Three cables enter a plastic electronics box through one of its walls, and water must not follow them. Design what closes the gaps, from the outside. Two a year.

The cables lie on one line, 5.9 mm below the box's rim. Seen from outside, with x to the right from the wall's middle, they are at x = −10.5 (4 mm diameter), +3.5 (3 mm) and +15 (6 mm, two wires in one round, glue-lined sleeve). The wall's holes are 0.8 mm larger than the cables. The wall is flat round them.

The rim carries the lid's gasket, so nothing may stand above it. The cables are threaded before their plugs go on. They move little, but the box is splashed in every test.

Moulded grommets would need a tool for two pieces a year. One flat strip, cut from 2 mm EPDM sheet and bonded over all three holes, does the same work.

Each hole is 0.4 mm smaller than its cable: 3.6, 2.6 and 5.6 mm. The rubber stretches round the jacket and grips it, while the wall's larger holes leave the cable free to find its line.

The strip is 36.5 mm long, which is 3 mm past the outermost cables. It is 11.8 mm high and centred on the cables' line, so its top edge ends level with the rim and clear of the gasket. Round the largest wall hole, 6.8 mm, that leaves 2.5 mm of bonded land above and below. The corners are rounded by 1 mm so that they don't start to peel.

The part in build123d (millimetres):

```python
"""Main end seal, seen from outside: x = 0 is the wall's middle, y = 0 the box's underside, 18 mm below its rim, and z = 0 the wall's outer face."""

from build123d import *

MOTOR_CABLE_D = 3
BOARD_T = 1.6
POST_H = 8
TRAY_RIM_H = 18
RUBBER_T = 2
SEAL_LAP = 3
LEAD_GRIP = 0.4
PLUG_UP = POST_H + BOARD_T + 2.5
MAIN_WALLS = {(0, -1): {"step": (-28, MOTOR_CABLE_D), "foot 4": (-12, 3), "foot 3": (-1, 3), "foot 2": (10, 3)},
              (0, 1): {"low end": (-32, 2.5), "high end": (-22, 2.5), "foot 5": (-12, 3), "steer": (1, MOTOR_CABLE_D), "foot 6": (14, 3), "foot 1": (25, 3)},
              (-1, 0): {"power": (-15, 6), "valves": (-3.5, 3), "tether": (10.5, 4)}}


def wall_leads(walls, side):
    """Each lead's x on that wall, and its size."""
    return {name: (at * (side[0] - side[1]), d) for name, (at, d) in walls[side].items()}


walls = MAIN_WALLS
side = (-1, 0)

leads = wall_leads(walls, side).values()
start, end = min(x - d / 2 for x, d in leads), max(x + d / 2 for x, d in leads)
with BuildPart() as part:
    with BuildSketch():
        with Locations(((start + end) / 2, PLUG_UP)):
            RectangleRounded(end - start + 2 * SEAL_LAP, 2 * (TRAY_RIM_H - PLUG_UP), 1)
        for x, d in leads:
            with Locations((x, PLUG_UP)):
                Circle((d - LEAD_GRIP) / 2, mode=Mode.SUBTRACT)
    extrude(amount=RUBBER_T)

result = part.part
```
